The middle floor of a serving robot's base, 90 kg laden. Positions are (x, y) from its centre, in mm; y points to the column.

- Below, four caster guides at (±143, −152), (±109, 168): 32 mm bodies pass up; flanges have 5.5 mm holes on a 43 mm circle, on the axes. Each pushes up 520 N.
- Below, M5 threads: walls (±93; −65, 0, 65), spring posts (±138, −48). M4 threads: cover brackets (±163 ±5.5, ±186), (±48 ±5.5, 212).
- Above, 5.5 mm holes: posts (±192; ±50, ±74), column gussets (±41; 14, 55, 96).
- Above, studs: M6 (±88, −172), (±110, −52); M3 (±65; −141, −51), (±71, ±161; −32, 48). Lidar feet, M4: (±53; 156, 180).
- 20 mm cable grommets: (±84, −200), (±116, 76), (50, −190), (0, 136).
- The covers' inside is 244 mm from the centre at mid-side, with bowed sides and round corners.
- 2,000 a year.

Nearly everything in the base meets this piece, so it is one flat plate with no bends to disturb the hole pattern. Mild steel S235 is cheap, and takes threads. Laser cutting needs no tool of its own at 2,000 a year.

It is 6 mm thick, so that an M5 thread is more than one diameter long. Where the neighbour has a plain hole or a stud, the plate is tapped: 50 threads in all, which saves as many nuts in places that are hard to reach. Where the neighbour has the thread, the plate has a clearance hole, 5.5 mm for M5 and 4.5 mm for M4.

The guides' openings are 32.3 mm, a close fit round the 32 mm bodies, and their flanges bear on the underside. An upward blow thus presses the flange against the plate and does not pull on the screws.

The outline follows the covers' bowed shape, 237 mm from the centre at mid-side, which leaves about 7 mm to them. After tapping, the plate is powder coated with plugs in all 50 threads, as a coat of some 0.08 mm on their flanks would keep the screws out.

CAD program (build123d, mm):

```python
"""Main deck."""

import math
from build123d import *

X, Y, Z = Vector(1, 0, 0), Vector(0, 1, 0), Vector(0, 0, 1)
SIDES = (-1, 1)  # left and right; along y, the open side and the column side
CLEAR = {3: 3.4, 4: 4.5, 5: 5.5, 6: 6.6}  # clearance holes, ISO 273 medium
BASE_HALF, BASE_SIDE_R, BASE_CORNER_R = 255, 750, 182
CAP_X = 163
BACK_SCREW_X = 48
DECK_T = 6
DECK_IN = 18
FRAME_T = 5
FOOT_HOLE = 20
BAY_X = 73
BAY_SCREW_Y = (-65, 0, 65)
POST_X = 172
POST_Y = 62
POST_SCREW_Y = 12
GUSSET_X = 56
GUSSET_SCREW_Y = (14, 55, 96)
CLEAT_SCREWS = [(-5.5, 16), (5.5, 16)]
CAP_CLEAT_Y = 202
CAMERA_CLEAT_Y = 228
PILLARS = [(s * x, y) for s in SIDES for x, y in ((88, -172), (110, -52))]
LIDAR_Y = 180
LIDAR_SCREW_X = 53
GROMMET_HOLE = 20
GROMMETS = [(-84, -200), (84, -200), (-116, 76), (116, 76), (50, -190), (0, 136)]
POWER_BOARD, POWER_AT = (140, 100, 130, 90), (0, -96)
DRIVE_BOARD, DRIVE_AT = (100, 90, 90, 80), (116, 8)
CASTER_X = 143
CASTER_Y, LEADING_CASTER = 152, (109, 168)  # the pair under the column stands further out along y and closer together, clear of the arms that carry the drive wheels
GUIDE_D = 32
GUIDE_PCD = 43
SWING_X = 138
SPRING_POST_Y = -48
CASTERS = [(s * x, y) for x, y in ((CASTER_X, -CASTER_Y), LEADING_CASTER) for s in SIDES]
GUIDE_HOLES = [(GUIDE_PCD / 2 * math.cos(k * math.pi / 2), GUIDE_PCD / 2 * math.sin(k * math.pi / 2)) for k in range(4)]
GUIDE_SCREWS = [(x + u, y + v) for x, y in CASTERS for u, v in GUIDE_HOLES]
BAY_SCREWS = [(s * (BAY_X + FOOT_HOLE), y) for s in SIDES for y in BAY_SCREW_Y]
SPRING_POSTS = [(s * SWING_X, SPRING_POST_Y) for s in SIDES]
POST_LINES = [e * POST_Y + k * POST_SCREW_Y for e in SIDES for k in SIDES]
FOOT_SCREWS = [(s * (POST_X + FOOT_HOLE), y) for s in SIDES for y in POST_LINES] + [(s * (GUSSET_X + FRAME_T - FOOT_HOLE), y) for s in SIDES for y in GUSSET_SCREW_Y]
DECK_CLEATS = [(s * CAP_X, e * CAP_CLEAT_Y) for e in SIDES for s in SIDES] + [(s * BACK_SCREW_X, CAMERA_CLEAT_Y) for s in SIDES]
LIDAR_FEET = [(s * LIDAR_SCREW_X, LIDAR_Y + y) for s in SIDES for y in (-24, 0)]


def grid(at, across, along):
    """The corners of a screw pattern about a point; two, if it has no length."""
    return [(at[0] + s * across / 2, at[1] + e * along / 2) for s in SIDES for e in (SIDES if along else (0,))]


def cleat_screws(cleats):
    return [(x + u, y - math.copysign(d, y)) for x, y in cleats for u, d in CLEAT_SCREWS]


DECK_STANDOFFS = grid(POWER_AT, *POWER_BOARD[2:]) + [p for s in SIDES for p in grid((s * DRIVE_AT[0], DRIVE_AT[1]), *DRIVE_BOARD[2:])]


def tan(degrees):
    return math.tan(math.radians(degrees))


def facing(at, way):
    """A plane at that point, which looks that way; its x is the product's, where it can be."""
    return Plane(at, x_dir=Y if abs(Vector(way).X) > 0.9 else X, z_dir=way)


def peg(at, way, d, length, draft=0):
    """A round boss or hole, which narrows by its draft as it runs that way."""
    if draft:
        return Solid.make_cone(d / 2, d / 2 - length * tan(draft), length, facing(at, way))
    return Solid.make_cylinder(d / 2, length, facing(at, way))


def plan(sides, corners):
    """An outline of eight tangent arcs (centre, radius, from, to): four sides (apex, radius) from +x round to -y, and the corner after each."""
    ways = [X, Y, -X, -Y]
    centres = [Vector(apex) - way * r for (apex, r), way in zip(sides, ways)]
    hubs = []
    for k, r in enumerate(corners):
        a, b, ra, rb = centres[k], centres[(k + 1) % 4], sides[k][1] - r, sides[(k + 1) % 4][1] - r
        step = (b - a).normalized()
        foot = (ra**2 - rb**2 + (b - a).length ** 2) / (2 * (b - a).length)
        hubs.append(a + step * foot + Z.cross(step) * math.sqrt(ra**2 - foot**2))
    heading = lambda centre, hub: math.degrees(math.atan2((hub - centre).Y, (hub - centre).X))
    arcs = []
    for k in range(4):
        arcs.append((centres[k], sides[k][1], heading(centres[k], hubs[k - 1]), heading(centres[k], hubs[k])))
        arcs.append((hubs[k], corners[k], heading(centres[k], hubs[k]), heading(centres[(k + 1) % 4], hubs[k])))
    return [(centre, r, start, start + (end - start) % 360) for centre, r, start, end in arcs]


def outline(arcs, inset, z=0):
    point = lambda centre, r, angle: centre + X.rotate(Axis.Z, angle) * (r - inset) + Z * z
    return Face(Wire([Edge.make_three_point_arc(*(point(centre, r, a) for a in (start, (start + end) / 2, end))) for centre, r, start, end in arcs]))


def drill(points, d, z=-1, length=30):
    """Cuts upright holes in the piece that is being built."""
    add([peg((x, y, z), Z, d, length) for x, y in points], mode=Mode.SUBTRACT)


BASE = plan([(way * BASE_HALF, BASE_SIDE_R) for way in (X, Y, -X, -Y)], [BASE_CORNER_R] * 4)

with BuildPart() as deck:
    extrude(outline(BASE, DECK_IN), DECK_T, dir=Z)
    drill(CASTERS, GUIDE_D + 0.3)
    drill(GROMMETS, GROMMET_HOLE)
    drill(BAY_SCREWS + SPRING_POSTS, CLEAR[5])
    drill(cleat_screws(DECK_CLEATS), CLEAR[4])
    drill(PILLARS, 6)
    drill(GUIDE_SCREWS + FOOT_SCREWS, 5)
    drill(LIDAR_FEET, 4)
    drill(DECK_STANDOFFS, 3)

result = deck.part
```
